To pull the grinding tape off a wafer, a machine seals a strip to it and winds both up. Two free-running rollers guide them, each on a shaft held at one end. Lengths are from the face of the cheek that holds the shaft.

- Cheek: aluminium, 12 mm thick, with an M10 thread through it.
- Roller: a PTFE tube, 22 mm outside, 16 inside and 309 long. It turns directly on the shaft and must come off for cleaning.
- Web: the tape is 300 mm wide and runs centred at 169 mm.
- Load: a pull of 20 N, turned by up to 180°, so 40 N at 169 mm. The free end may bend 0.5 mm.
- Room: a second cheek stands at 338 mm. It gives no support and comes off for service.
- Clean room, wiped with alcohol.
- 40 pieces a year.

With support at one end only, bending asks for a thick shaft, and the roller's bore caps it. I turn the shaft from stainless steel 304, which stands alcohol without a coating.

- **Journal, 15.6 mm across, from 16 to 326 mm.** The roller has 0.4 mm of play across and 1 mm along. It covers 16 to 325 mm, and the tape needs 19 to 319. At the journal's root the stress is 40 x 153 / 373 = 16 MPa, and the free end bends about 0.2 mm.
- **Collar, 22 mm across and 16 long.** It seats on the cheek and stops the roller's inner end. Two flats, 19 mm apart, take a spanner.
- **Root.** An M10 stud, 12 mm long, reaches through the cheek. With the collar seated, the load pulls on it with about 40 x 169 / 11 = 610 N. A thread cannot be cut right up to the collar: the last two turns or so, 3 mm, stay unfinished and would jam in the cheek before the collar seats. So the stud has a groove beside the collar, 3 mm wide and 7.7 mm across. That leaves about 8.5 mm of thread, and the 610 N puts 13 MPa on the groove.
- **Free end.** An M8 thread, 14 mm deep, takes a flat-headed screw that keeps the roller on. With the second cheek and this screw off, the tube slides off. A 3 mm head still leaves 9 mm to the second cheek.

Such a slender bar needs the tailstock while it is turned.

CAD program (CadQuery, mm):

```python
"""Strip roller shaft."""

import math
import cadquery as cq

THREAD_PITCH = {3: 0.5, 4: 0.7, 5: 0.8, 6: 1, 8: 1.25, 10: 1.5, 16: 2}

STUD_D, STUD_LENGTH = 10, 12
GROOVE_D, GROOVE_W = 7.7, 3  # the thread runs out here, so that the collar seats
STRIP_ROLLER_D, STRIP_ROLLER_BORE, STRIP_ROLLER_ZS = 22, 16, (16, 326)
SCREW_D, SCREW_LENGTH = 8, 10
EDGE = 0.5


def tap_depth(d, length):
    return length + math.ceil(6 * THREAD_PITCH[d]) / 2


def make_strip_roller_shaft():
    """A shaft that screws in by its own end, with spanner flats on its first step."""
    z0, z1 = STRIP_ROLLER_ZS
    shaft = (
        cq.Workplane("XY", origin=(0, 0, -STUD_LENGTH))
        .circle(STUD_D / 2)
        .extrude(STUD_LENGTH - GROOVE_W)
        .faces(">Z")
        .workplane()
        .circle(GROOVE_D / 2)
        .extrude(GROOVE_W)
        .faces(">Z")
        .workplane()
        .circle(STRIP_ROLLER_D / 2)
        .extrude(z0)
        .faces(">Z")
        .workplane()
        .circle((STRIP_ROLLER_BORE - 0.4) / 2)
        .extrude(z1 - z0)
        .faces("<Z or >Z")
        .edges()
        .chamfer(EDGE)
    )
    half = STRIP_ROLLER_D / 2
    flats = (
        cq.Workplane("XY", origin=(0, 0, 4))
        .pushPoints([(half - 0.75, 0), (0.75 - half, 0)])
        .rect(1.5, STRIP_ROLLER_D)
        .extrude(10)
    )
    return (
        shaft.cut(flats)
        .faces(">Z")
        .workplane(origin=(0, 0, z1))
        .hole(SCREW_D, tap_depth(SCREW_D, SCREW_LENGTH))
    )


result = make_strip_roller_shaft()
```
